This panel closes one side of a multicopter hub, between two arm hinges. It stands upright between two flat decks whose inner faces are 27 mm apart; the lower deck is 2 mm thick, the upper 1.5 mm. Each deck has a pair of slots for it, 36 mm apart between centres, 5.4 mm long over round ends and 1.55 mm wide. The slots of the upper deck are bevelled underneath.

The decks are screwed down at the hinges only, and the panel must not rattle. Latch knobs on both sides leave 50 mm of width. Air has to reach the speed controllers inside. It carries no rated load. We build 500 hubs with six panels each, so 3,000 a year, and want no extra fixings to buy or lose.

No fixings means that the decks themselves must hold the panel. I rout it from 1.5 mm phenolic laminate and give it two 4 mm tabs above and below. They end flush with the outer faces of the decks. Stock sheet can be over 0.1 mm thicker than its nominal size and would then jam in the 1.55 mm slots, so it must be ordered sanded to 1.40–1.50 mm.

The body is 27.06 mm high for a 27 mm gap. Drawing down the deck screws nips it by 0.06 mm, which stops the rattle. That works only if the straight edge between the tabs really seats, and a round cutter can't leave a sharp inside corner. So reliefs of 0.8 mm radius are cut beside every tab.

At 43 mm wide it stays clear of the knobs. A 4.5 mm hole and four curved windows round it let air through.

CAD program (CadQuery, mm):

```python
"""Side panel, drawn lying flat: Y points to the upper deck, and the origin is midway between the decks."""

import math

import cadquery as cq

ROUTER_R = 0.8  # inside corners of the plates
TOP_T, HUB_GAP, BOTTOM_T = 1.5, 27, 2
VANE_ANGLE = 45
PANEL_W = 43
PANEL_T = 1.5
PANEL_HOLE_D, PANEL_VANE_RADII = 4.5, (5, 10)
TAB_W, TAB_PITCH = 4, 36
PANEL_H = HUB_GAP + 0.06  # the plates nip the panels


def polar(radius, angle):
    return radius * math.cos(math.radians(angle)), radius * math.sin(math.radians(angle))


def vane(radii, start):
    """One of the four ring sectors that make a pinwheel of windows."""
    middle, end = start + VANE_ANGLE / 2, start + VANE_ANGLE
    return (
        cq.Workplane("XY")
        .moveTo(*polar(radii[0], start))
        .lineTo(*polar(radii[1], start))
        .threePointArc(polar(radii[1], middle), polar(radii[1], end))
        .lineTo(*polar(radii[0], end))
        .threePointArc(polar(radii[0], middle), polar(radii[0], start))
        .close()
        .extrude(PANEL_T)
        .edges("|Z")
        .fillet(ROUTER_R)
    )


side = PANEL_W / 2
shoulder = PANEL_H / 2
tab_inner, tab_outer = (TAB_PITCH - TAB_W) / 2, (TAB_PITCH + TAB_W) / 2
tab_top, tab_bottom = HUB_GAP / 2 + TOP_T, -HUB_GAP / 2 - BOTTOM_T
diagonal = ROUTER_R * math.sqrt(0.5)

# The cutter's reliefs let the shoulders beside the tabs seat
panel = (
    cq.Workplane("XY")
    .moveTo(0, -shoulder)
    .lineTo(tab_inner - 2 * ROUTER_R, -shoulder)
    .threePointArc((tab_inner - ROUTER_R, -shoulder + ROUTER_R), (tab_inner, -shoulder))
    .lineTo(tab_inner, tab_bottom)
    .lineTo(tab_outer, tab_bottom)
    .lineTo(tab_outer, -shoulder)
    .threePointArc(
        (tab_outer + ROUTER_R - diagonal, -shoulder + diagonal),
        (tab_outer + ROUTER_R, -shoulder + ROUTER_R),
    )
    .lineTo(side, -shoulder + ROUTER_R)
    .lineTo(side, shoulder - ROUTER_R)
    .lineTo(tab_outer + ROUTER_R, shoulder - ROUTER_R)
    .threePointArc(
        (tab_outer + ROUTER_R - diagonal, shoulder - diagonal),
        (tab_outer, shoulder),
    )
    .lineTo(tab_outer, tab_top)
    .lineTo(tab_inner, tab_top)
    .lineTo(tab_inner, shoulder)
    .threePointArc(
        (tab_inner - ROUTER_R, shoulder - ROUTER_R),
        (tab_inner - 2 * ROUTER_R, shoulder),
    )
    .lineTo(0, shoulder)
    .close()
    .extrude(PANEL_T)
    .mirror("YZ", union=True)
)

panel = panel.cut(cq.Workplane("XY").circle(PANEL_HOLE_D / 2).extrude(PANEL_T))
for i in range(4):
    panel = panel.cut(vane(PANEL_VANE_RADII, VANE_ANGLE + i * 90))

result = panel
```
